- A ledge at one side of a tray in a food delivery robot. A pair carries each tray; 9,000 a year.
- Datum: the column's face, at the height of its threads.
- Column: two M4 threads, 18 mm either side of the middle.
- Cover panel: its face stands 20 mm out from the column, with a slot 144 by 10 mm centred on the datum height.
- Tray frame: a 5 mm plate whose underside lies 4 mm above the datum and whose edge is 28 mm out. Its two M3 countersunk screws sit 34 mm out and 55 mm either side of the middle.
- Load: 118 N for a full tray, all of it on one ledge at worst.
- Technicians move ledges to another slot without taking the panel off.
- Food spills and wiping.

To move without the panel coming off, the ledge must pass through the slot and be screwed on from the bay. A plain bar does that: 140 mm long and 8 mm thick, with 2 mm free at each end of the slot and 1 mm above and below.

It stands 40 mm out from the column, which gives the tray frame 11.5 mm to rest on, up to the chamfer of the inner edge. Two 4.5 mm holes run through the full 40 mm for long M4 screws, with 1.75 mm of metal above and below each.

The screws sit only 4 mm above the bar's lower edge, so they work on a short lever. A full tray on the inner edge pulls them with 118 × 39.5/4 = 1,165 N, or 583 N each, which a tightened M4 holds without the joint opening. The bar itself hardly bends.

The two M3 threads go right through. Flat 6061-T6 bar is sawn, drilled in a jig and powder coated, so that it wipes clean. But 20 mm of the bar stands in the bay, where hands reach and wipe, and sawn edges would be sharp there. So the edges round its inner face, and the four that run from there to the column, have a 0.5 mm chamfer, cut before coating; the edges against the column are only deburred, so that the screws keep their lever. The inner face keeps a flat 7 mm high, just enough for the 7 mm heads of the M4 screws.

The part in CadQuery (millimetres):

```python
"""Tray adapter. The right one; its top lies on z = 0, the column's face on x = 214 with the bay toward -x, and the column's threads at z = -4. It goes through the cover panel's slot and is screwed to the column from the bay, so a tray is moved with the panel in place."""

import cadquery as cq

TRAY_BAR_Y = 55
LEDGE_SCREW_X = 180
COLUMN_X = 214
COLUMN_HOLE_Y = 18
ADAPTER_L, ADAPTER_W, ADAPTER_T = 140, 40, 8
EDGE_BREAK = 0.5  # where hands reach and wipe
CLEAR = {3: 3.4, 4: 4.5, 5: 5.5, 6: 6.6}
SIDES = (-1, 1)


result = (
    cq.Workplane("XY", origin=(COLUMN_X - ADAPTER_W, 0, -ADAPTER_T))
    .box(ADAPTER_W, ADAPTER_L, ADAPTER_T, centered=(False, True, False))
    .edges("not >X")  # all but the four edges against the column
    .chamfer(EDGE_BREAK)
    .faces(">Z")
    .workplane(origin=(0, 0, 0))
    .pushPoints([(LEDGE_SCREW_X, s * TRAY_BAR_Y) for s in SIDES])
    .hole(3)
    .faces(">X")
    .workplane(origin=(COLUMN_X, 0, -ADAPTER_T / 2))
    .pushPoints([(s * COLUMN_HOLE_Y, 0) for s in SIDES])
    .hole(CLEAR[4])
)
```
